Please design the gear on the driven axle of a small solar rover: 50:1 from a one-start worm, 20,000 a year.

Datum: the axle's centre line, in the plane through the worm's axis. The worm has module 0.5, a 20° pressure angle, a 5.5 mm pitch diameter and a 5.2° lead angle. Its thread spaces are 0.1 mm wider than standard, and its axis is 15.35 mm away.

The axle is 2 mm wire. It has a knurled seat of 2.3 mm from 0.45 mm left of the datum to 2.4 mm right. A cone follows, which widens to 3 mm at 2.75 mm right. You fit the gear from the left, over an end knurl of 2.1 mm.

The floor is 16 mm below the axle and the motor's face 13.5 mm above. A deck slot reaches 2.1 mm to either side, and the axle floats 0.4 mm each way. Stalled, the motor puts 24 mN m on the axle. The gear runs dry.

A one-start worm and 50:1 mean 50 teeth. At module 0.5 the gear is 26 mm across, 3 mm off the floor and 0.5 mm under the level of the motor's face.

A true worm wheel has hollowed, slanting teeth, which need a costlier mould. Straight teeth work here if they are short. Across 1.5 mm of width a 5.2° thread shifts by only 0.14 mm. The teeth are 0.12 mm thinner than standard, and with the worm's own 0.1 mm that leaves room.

Stalled, a tooth carries 24 / 12.5 = 1.9 N. At its root, 0.91 mm thick and 0.95 mm below the tip, that is 6 × 1.9 × 0.95 / (1.5 × 0.91²) = 9 MPa. PA6 bears that and runs dry, and injection moulding forms teeth, hub and bore together.

The 2.25 mm bore slips over the end knurl and grips the seat by 0.05 mm. A hub 5 mm across adds 2 mm of length, on the right side only, for a steadier grip. The countersink in its mouth lands on the axle's cone, which centres the teeth on the worm.

The part in build123d (millimetres):

```python
"""Gear. Involute spur gear, module 0.5, with its hub on one side.

z runs to the right along the axle; z = 0 is the left face of the teeth, 0.75 mm left of the datum.
"""

import math
from build123d import *

press_grip = 0.05
seat_d = 2.3
stop_d = 3
root_fillet = 0.5
module, pressure_angle = 0.5, 20
gear_teeth, gear_t, gear_backlash = 50, 1.5, 0.12
gear_hub_d, gear_hub_l = 5, 2
gear_bore = seat_d - press_grip
worm_lead = math.pi * module
MIN_Z = (Align.CENTER, Align.CENTER, Align.MIN)
SIDES = (-1, 1)


def polar(r, angle):
    return r * math.cos(math.radians(angle)), r * math.sin(math.radians(angle))


def round_edges(part, radius):
    return part.edges().filter_by(GeomType.CIRCLE).filter_by(lambda e: abs(e.radius - radius) < 1e-4)


pitch_r = module * gear_teeth / 2
base_r = pitch_r * math.cos(math.radians(pressure_angle))
root_r, flank_r, tip_r = pitch_r - 1.25 * module, pitch_r - 0.9 * module, pitch_r + module

def half_tooth(r):
    involute = lambda radius: math.tan(math.acos(base_r / radius)) - math.acos(base_r / radius)
    return math.degrees((worm_lead / 2 - gear_backlash) / (2 * pitch_r) + involute(pitch_r) - involute(r))

with BuildPart() as gear:
    with BuildSketch():
        with BuildLine():
            for k in range(gear_teeth):
                at, step = 360 * k / gear_teeth, 360 / gear_teeth
                rising, falling = ([polar(r, at + s * half_tooth(r)) for r in (flank_r, pitch_r, tip_r)] for s in SIDES)
                ThreePointArc(*rising)
                RadiusArc(rising[-1], falling[-1], -tip_r)
                ThreePointArc(*reversed(falling))
                ThreePointArc(falling[0], polar(root_r, at + step / 2), polar(flank_r, at + step - half_tooth(flank_r)))
        make_face()
    extrude(amount=gear_t)
    Cylinder(gear_hub_d / 2, gear_t + gear_hub_l, align=MIN_Z)
    fillet(round_edges(gear, gear_hub_d / 2).sort_by(Axis.Z)[0], root_fillet)
    # The bore passes freely over the axle's end knurl; the countersink in the hub leads it onto the seat and lands on the axle's cone
    Hole(gear_bore / 2)
    chamfer(round_edges(gear, gear_bore / 2).sort_by(Axis.Z)[-1], (stop_d - gear_bore) / 2)

result = gear.part
```
